Background: this is the fixed upper half of a hand-set slide, from which a soldering head hangs. Datum: on the underside, midway between the M5 screws; Y points back, along the travel.

- Above: a 12 mm thick bracket foot with M5 screws at X ±25, Y 0, reaching 12 mm below it.
- Below: a slider 70 mm long with a 60° dovetail, 6 mm high and 36.2 mm wide at its crest, centred at X −1.9. It travels ±5 mm.
- A gib lies on the dovetail's right, 3.5 mm wide along X and so 3.0 mm thick square to its flanks. Its seats for M3 screws are 3.2 mm up, at Y −27, −9 and 27, and at Y 9 for a locking screw.
- A slot in the slider takes an M3 end stop at X 8, Y 26.
- An end plate with the lead screw stands at Y −42, on M3 screws at X ±30, 9 mm up.
- Load: 3.8 kg, tipping forward with 4 N m.
- Quantity: 40 a year.

The slide must carry 4 N m without rocking and be set by hand, so I use a full-length dovetail groove with an adjustable gib. The block is 6061, milled and anodised so that the flanks resist wear.

It measures 70 × 81 × 15 mm. The groove is 6.3 mm deep, so the slider's 6 mm crest stays 0.3 mm clear and the load rests on the flat faces and flanks. That leaves 8.7 mm of solid metal above. The M5 holes are tapped right through beside the groove, 2 mm from its root.

The front runs out to 42 mm because the 70 mm slider comes to 40 mm at the end of its travel. From the right side come four M3 holes: three set the gib and one locks it. They are opened to 3.4 mm for their first 8 mm, so only the inner part is threaded. The end stop has its own M3 hole from above.

The part in CadQuery (millimetres):

```python
"""Stage top."""

from math import radians, tan
import cadquery as cq

METRIC = {2: (0.4, 2.4, 4.3), 2.5: (0.45, 2.9, 5), 3: (0.5, 3.4, 6), 4: (0.7, 4.5, 7.5), 5: (0.8, 5.5, 10), 6: (1, 6.6, 11), 8: (1.25, 9, 15)}
STAGE_W = 70
STAGE_GAP = 7
STAGE_BOLT_X = 25
STAGE_TOP_T = 15
STAGE_BACK = 39
DOVE_W, DOVE_H, DOVE_ANGLE, DOVE_LAND, DOVE_ROOM = 40, 6, 60, 0.5, 0.3
GIB_SEAT = 17.2
GIB_SCREW_Z = 3.2
GIB_SCREWS = (-27, -9, 27)
LOCK_Y = 9
GIB_SIDES = (1, -1)  # 1 puts the gib on the right; only this first value is used here
STAGE_STOP = (8, 26)
SCREW_RISE = 1
FACE_BOLT_X = 30
FACE_BOLT_UP = 8
BOTH = (-1, 1)


def dove_half(z):
    """Half the width of the dovetail groove at z above its mouth."""
    return DOVE_W / 2 - (DOVE_H - DOVE_LAND - z) / tan(radians(DOVE_ANGLE))


def tapped_hole(size, depth, y):
    """Cutter for a blind tapped hole that runs along +Y from y and ends in the drill's cone."""
    pitch = METRIC[size][0]
    drill = (size - pitch) / 2
    end = y + depth + 2 * pitch
    return (
        cq.Workplane("XY")
        .polyline([
            (0, y),
            (size / 2, y),
            (size / 2, y + depth),
            (drill, y + depth),
            (drill, end),
            (0, end + drill / tan(radians(70))),
        ])
        .close()
        .revolve(360, (0, 0, 0), (0, 1, 0))
    )


end = STAGE_W / 2 + STAGE_GAP
side = GIB_SIDES[0]

top = cq.Workplane("XY").box(STAGE_W, end + STAGE_BACK, STAGE_TOP_T, centered=False).translate((-STAGE_W / 2, -end, 0))

# dovetail groove
half = [(dove_half(DOVE_LAND), 0), (dove_half(DOVE_LAND), DOVE_LAND), (dove_half(DOVE_H + DOVE_ROOM), DOVE_H + DOVE_ROOM)]
groove = cq.Workplane("XZ").polyline([*half, *[(-x, z) for x, z in half[::-1]]]).close().extrude(STAGE_W, both=True)
top = top.cut(groove)

# stop screw
top = (
    top.copyWorkplane(cq.Workplane("XY", origin=(0, 0, STAGE_TOP_T)))
    .pushPoints([STAGE_STOP])
    .circle(3 / 2)
    .cutBlind(-(STAGE_TOP_T - DOVE_H))
)

# holes for the end plate
face_tap = tapped_hole(3, 6.5, -end)
for s in BOTH:
    top = top.cut(face_tap.translate((s * FACE_BOLT_X, 0, SCREW_RISE + FACE_BOLT_UP)))

# the gib's screws
gib_points = [(y, GIB_SCREW_Z) for y in (*GIB_SCREWS, LOCK_Y)]
gib_face = cq.Workplane("YZ", origin=(side * STAGE_W / 2, 0, 0))
for diameter, depth in ((METRIC[3][1], 8), (3, STAGE_W / 2 - GIB_SEAT)):
    top = top.cut(gib_face.pushPoints(gib_points).circle(diameter / 2).extrude(-side * depth, combine=False))

top = (
    top.copyWorkplane(cq.Workplane("XY", origin=(0, 0, STAGE_TOP_T)))
    .pushPoints([(s * STAGE_BOLT_X, 0) for s in BOTH])
    .circle(5 / 2)
    .cutBlind(-STAGE_TOP_T)
)

result = top
```
